The upper arm of a robot, an aluminium casting that yields at 165 MPa, is screwed to the output of its elbow reducer. Twelve M4 screws of class 12.9 stand on a 57 mm circle, the first 15° from the x axis, each tightened to 6.8 kN. Their friction has to carry 204 N m. Their 7 mm heads would sink into the casting and the preload would be lost. Design what goes under them.

The heads' side of the joint is a flat round recess, 72 mm across. The reducer also has two oil plugs on the same 57 mm circle, at 90° and 270°. They must stay within reach of a hex key through 4.5 mm ways in the casting. The place is dry and closed. The yearly need is 150.

A 7 mm head round a 4.5 mm hole bears on 22.6 mm², so 6.8 kN presses with 300 MPa, nearly twice what the casting stands. Steel 3 mm thick spreads the load at about 30° to a circle of some 10.5 mm, or 70 mm². That brings the pressure down to about 97 MPa.

One ring for all twelve screws is quicker to fit than twelve washers, and leaves none to drop into the arm. It is laser-cut from C45, then tumbled and blackened. Its outside is 71 mm, which drops into the 72 mm recess, and its inside 43 mm. The band is therefore 14 mm wide and leaves 3.5 mm of steel on both sides of each head.

It has fourteen holes of 4.5 mm: twelve for the screws, and two at 90° and 270° for the key to the oil plugs.

The model, in CadQuery:

```python
"""Clamp ring 25."""

import cadquery as cq

CLEAR = {3: 3.4, 4: 4.5, 5: 5.5, 6: 6.6, 10: 11, 12: 13.5}
OUT_PCD, OUT_N, OUT_M = 57, 12, 4
CLAMP_RING_W, CLAMP_RING_T = 14, 3  # steel under the heads of the output screws of J1 to J3


def output_holes(ring):
    """For the screws of J1, J2 or J3, and the ways to the reducer's two plugs."""
    return (
        ring.faces(">Z")
        .workplane(origin=(0, 0, 0))
        .polarArray(OUT_PCD / 2, 180 / OUT_N, 360, OUT_N)
        .hole(CLEAR[OUT_M])
        .pushPoints([(0, OUT_PCD / 2), (0, -OUT_PCD / 2)])
        .hole(CLEAR[OUT_M])
    )


def make_clamp_ring():
    """Spreads the load of an output's screws over the casting."""
    ring = (
        cq.Workplane("XY")
        .circle((OUT_PCD + CLAMP_RING_W) / 2)
        .circle((OUT_PCD - CLAMP_RING_W) / 2)
        .extrude(CLAMP_RING_T)
    )
    return output_holes(ring)


result = make_clamp_ring()
```
